Inside a gimbal, this piece turns a levelling staff about its length while letting it slide up and down. The staff is 35 x 30 mm with 4 mm corner radii. Measure from the gimbal's centre. Two 4 mm pins lie on one cross axis, parallel to the staff's 30 mm direction, and their inner ends are 22 mm out. Each runs in a bush with a 6 mm press shank 4.5 long and a flange 1.55 thick, pushed in from outside. The pins sit in a ring of 58 mm bore and 12 mm height, and the piece must tilt 12 degrees each way within it. Turning takes up to 1.5 N m. Rain and grit come down the staff. Ten a year.

The staff slides through this piece at every reading, wet and gritty, so I want a plastic that runs dry and does not swell much. It is milled from acetal. The window is 35.5 x 30.5 mm, 0.25 clear on each side, with 1 mm lead-ins so the staff finds its way in.

The outside starts as a 55 mm round, 26 high. Left round, at 12 degrees it would reach 29.4 mm from the centre at the ring's edge, and the bore's radius is only 29. Flats 46 mm apart bring that down to 24.8 mm at their middle and still leave 5.25 mm of wall beside the window. A second pair, 54 apart, gives the bush flanges a flat seat.

With these flats alone, the four upright corners where the 46 mm pair meets the round are still too far out. At 12 degrees they reach 29.01 mm at the ring's edge, which leaves no clearance at full tilt. So two more pairs of flats, at 45 degrees to the first and 52 mm apart, take these corners off. The reach is now 28.4 mm, 0.6 clear of the bore, and 4.4 mm of wall stays at the window's corners.

The 6 mm bush holes are reamed in one line and go right through to the window, so a pin can be driven out inwards for repair. At 1.5 N m each pin carries about 29 N over 6 mm of length, 1.2 MPa on its projected area.

CAD program (CadQuery, mm):

```python
"""Staff guide."""

import cadquery as cq

EDGE = 0.3  # broken edges and lead-ins
GIMBAL_BUSH = (6, 4.15, 4.5)
GUIDE_D, GUIDE_FLATS, GUIDE_H, GUIDE_PLAY, LEAD_IN = 55, (46, 54), 26, 0.25, 1
GUIDE_CORNERS = 52  # across the slanted flats, which keep the upright corners off the ring at full tilt
STAFF = (35, 30)
STAFF_CORNER = 4

window = (
    cq.Workplane("XY")
    .box(STAFF[0] + 2 * GUIDE_PLAY, STAFF[1] + 2 * GUIDE_PLAY, GUIDE_H)
    .edges("|Z")
    .fillet(STAFF_CORNER + GUIDE_PLAY)
)

guide = (
    cq.Workplane("XY")
    .circle(GUIDE_D / 2)
    .extrude(GUIDE_H / 2, both=True)
    .intersect(cq.Workplane("XY").box(*GUIDE_FLATS, GUIDE_H))
    .intersect(
        cq.Workplane("XY")
        .box(GUIDE_CORNERS, GUIDE_CORNERS, GUIDE_H)
        .rotate((0, 0, 0), (0, 0, 1), 45)
    )
    .cut(window)
)
guide = (
    guide.faces("|Z")
    .edges(
        cq.selectors.BoxSelector(
            (-STAFF[0] / 2 - 1, -STAFF[1] / 2 - 1, -GUIDE_H),
            (STAFF[0] / 2 + 1, STAFF[1] / 2 + 1, GUIDE_H),
        )
    )
    .chamfer(LEAD_IN)
)
for side in (">Y", "<Y"):  # right through, so that a pin can be driven out into the window
    guide = (
        guide.faces(side)
        .workplane(origin=(0, 0, 0))
        .cskHole(GIMBAL_BUSH[0], GIMBAL_BUSH[0] + 2 * EDGE, 90, depth=GUIDE_FLATS[1] / 2)
    )

result = guide
```
